Needed: the moving half of a hinge, for the tubular side gate of an amphibious vehicle. The gate swings up through 135° and then rests against a pin.

From the pivot, with the gate shut and its tube running rearward:
- Pivot: an 8 mm shoulder screw.
- Fork: a slot 10.6 mm wide, open above and to the rear, with its floor 16 mm below the pivot. The fork's cheeks end 20 mm behind it.
- Gate tube: 6061, 27 mm bore, starting 48 mm behind the pivot.
- Stop pin, 8 mm: with the gate open, its centre is 22 mm along the hinge half and 19 mm from its centre line.
- The gate rests on the pin with up to 5.8 N·m. Shut, it is latched 1,070 mm behind the pivot, and a guest may pull 500 N on it either way. Its bottom bar hangs 360 mm below the gate tube.
- Wet and muddy; 400 a year.

Everything here lies in one plane, so the piece is cut from 20 mm plate. That needs a wider slot than the fork has now, 20.6 mm, which leaves 0.6 mm of play. 6061 welds to the gate tube.

The blade is 30 mm wide. Its edge is then 15 mm from the centre line and lands on the stop pin, whose force is 5.8 / 0.022 = 264 N. The nose is a 15 mm radius about the pivot, so it clears the slot's floor by 1 mm at every angle.

At 48 mm the blade steps down to a 17 mm tang, another 48 mm long. Its corners span 26.2 mm, inside the 27 mm bore, and the shoulders set the depth before welding.

Sideways pull is the weak direction, and it sets the thickness. Latched, with the pull on the gate tube, 500 N × 28 mm beyond the cheeks, over the tang's 1,130 mm³, is 12 MPa; open, about 125 N at the far end would bend it. On the bottom bar, 500 N also twists the gate with 180 N·m, about half of it at each end: 90 N·m over the blade's 2,770 mm³ is 32 MPa in shear, and welded 6061 yields at 66. A 10 mm blade would fit the 10.6 mm slot, but it has only 800 mm³, which gives 112 MPa, and open it would bend at 45 N.

So the fork's designer is asked for a slot 20.6 mm wide that reaches 4 mm further forward, where its round end would otherwise foul the thicker blade of the open gate. The latch end takes the same twist on a 10 mm blade, and is too weak until it is strengthened too. Its designer is asked for the same plate, tang and slot width, with the latch plunger set 5 mm further out, so that its 11 mm stroke still frees the blade. Open, the gate is still no handhold at 125 N, and its designer is asked for a label on it that says so. The 8.2 mm pivot hole is drilled in a jig, because a laser-cut edge is a poor bearing.

CAD program (OpenSCAD, mm):

```openscad
// Gate tongue, lying flat on z = 0: the pivot's axis is z, and x runs rearward to the gate tube.

$fn = 96;

eps = 0.01;
TONGUE_T = 20;  // a pull on the gate's bottom bar twists the blade
TONGUE_W = 30;
TONGUE_L = 48;
TANG_W = 17;  // its corners fit the gate tube's 27 mm bore
PIVOT_D = 8.2;

// A round-nosed blade; its tang goes into the gate rail as far as the shoulders.
module tongue_blank() {
    linear_extrude(TONGUE_T) {
        circle(d = TONGUE_W);
        translate([0, -TONGUE_W / 2]) square([TONGUE_L, TONGUE_W]);
        translate([0, -TANG_W / 2]) square([2 * TONGUE_L, TANG_W]);
    }
}

module tongue() {
    difference() {
        tongue_blank();
        translate([0, 0, -eps]) cylinder(d = PIVOT_D, h = TONGUE_T + 2 * eps);
    }
}

tongue();
```
